- One of four arms that carry the motors of a small racing quadcopter. Left and right corners are mirror images, but one spare must fit all of them.
- Datum: the inner M2 screw, with x toward the motor.
- Root: clamped between two flat plates, which reach out to about x = 3. A second M2 screw sits at (1.2, 6.1). The craft's centre line passes 12.75 mm from the datum, and the arm stands at 37.3 degrees to the crosswise direction.
- Motor: axis at x = 50; four M2 screws on a 9 mm circle, at 45 degrees to the arm. A 4 mm clip turns just below its mounting face. Its rotor is 17 mm across.
- Three 1.2 mm leads lie side by side along the top.
- Loads: 3 N up at the motor; an estimated 30 N at the tip in a 1 m fall.
- Propeller wash blows down on it.
- 2,000 a year.

A flat arm solves the spares question: turned over, it becomes its own mirror image. I rout it from 3 mm glass-epoxy.

Between root and motor it is 6 mm wide, enough for the three leads while blocking little of the wash. In a fall, 30 N at the tip gives 30 x 57 / 9 = 190 MPa where the root narrows to that width; a drop test must confirm the load. Under full thrust the motor rises by about 0.35 mm.

The root spreads round the second screw and runs in to 0.2 mm from the centre line, so the plates grip it over a long lever. At the motor the arm widens to 10.5 mm, with a 4.5 mm hole in which the clip turns freely. The tip reaches 4.4 mm beyond the rotor, so that it takes an end-on blow before the rotor does. A small window lightens it.

The part in CadQuery (millimetres):

```python
"""Arm. One shape serves all four corners; two are turned over."""

from math import atan2, asin, cos, hypot, radians, sin, sqrt
import cadquery as cq

M2_CLEAR = 2.2
ARM_T = 3
POST_X = 10
ROOT_POST_Y = 18.3
BOARD_PITCH = 25.5                               # all-in-one board standard, 25.5 x 25.5 M2
EAR_R = 2.5
CORNER_R = 0.6                                   # window corners, just over the router bit's radius
ARM_ANGLE, ARM_L, ARM_W = 37.3, 50, 6
PAD_R, FLARE_X, FLARE_R = 2.05, 38.5, 14
TIP_X, TIP_R = 61, 1.9
TIP_WINDOW = [(56, -1.6), (59.7, 0), (56, 1.6)]
CLIP_RELIEF_D = 4.5
ROOT_TAB_Y, ROOT_GAP = (10.1, 13.9), 0.4         # between left and right roots, on the centre line
ROOT_BLEND_X, ROOT_BLEND_R = 6, 1.5
MOTOR_PCD = 9                                    # micro motor standard, 4 x M2 on 9
CORNERS = [(1, -1), (-1, -1), (1, 1), (-1, 1)]   # signs of x and y at the four motor screws, seen from the motor's axis
B = BOARD_PITCH / 2
F = MOTOR_PCD / 2 / sqrt(2)
FEET = [(sx * F, sy * F) for sx, sy in CORNERS]


def polar(r, angle):
    return r * cos(radians(angle)), r * sin(radians(angle))


def on_arm(x, y):
    """A point of the frame's rear left quarter, in the arm's own coordinates."""
    c, s = polar(1, ARM_ANGLE)
    return (x - B) * c + (y - B) * s, (y - B) * c - (x - B) * s


def contour(rounds):
    """A closed line that runs anticlockwise, like a belt, round circles (x, y, r). A negative r is a hollow."""
    runs = []
    for (x0, y0, r0), (x1, y1, r1) in zip(rounds, rounds[1:] + rounds[:1]):
        way = atan2(y1 - y0, x1 - x0) - asin((r1 - r0) / hypot(x1 - x0, y1 - y0))
        out_x, out_y = sin(way), -cos(way)
        runs.append(((x0 + out_x * r0, y0 + out_y * r0), (x1 + out_x * r1, y1 + out_y * r1)))
    line = cq.Workplane("XY").moveTo(*runs[0][0])
    for (_, end), (following, _) in zip(runs, runs[1:] + runs[:1]):
        line = line.lineTo(*end).tangentArcPoint(following, relative=False)
    return line.close()


def window(corners):
    return contour([(x, y, CORNER_R) for x, y in corners])


lug, flare = on_arm(POST_X, ROOT_POST_Y), ARM_W / 2 + FLARE_R
edge = contour([
    (0, 0, ARM_W / 2), (FLARE_X, -flare, -FLARE_R), (ARM_L - F, -F, PAD_R), (ARM_L + F, -F, PAD_R), (TIP_X, 0, TIP_R),
    (ARM_L + F, F, PAD_R), (ARM_L - F, F, PAD_R), (FLARE_X, flare, -FLARE_R),
    (ROOT_BLEND_X, ARM_W / 2 + ROOT_BLEND_R, -ROOT_BLEND_R), (*lug, EAR_R),
    *((*on_arm(ROOT_GAP / 2 + CORNER_R, y), CORNER_R) for y in reversed(ROOT_TAB_Y))])
arm = (
    edge.extrude(ARM_T)
    .cut(window(TIP_WINDOW).extrude(ARM_T))
    .faces(">Z").workplane(origin=(0, 0, ARM_T))
    .pushPoints([(0, 0), lug, *((ARM_L + x, y) for x, y in FEET)])
    .hole(M2_CLEAR)
    .pushPoints([(ARM_L, 0)])
    .hole(CLIP_RELIEF_D)
)

result = arm
```
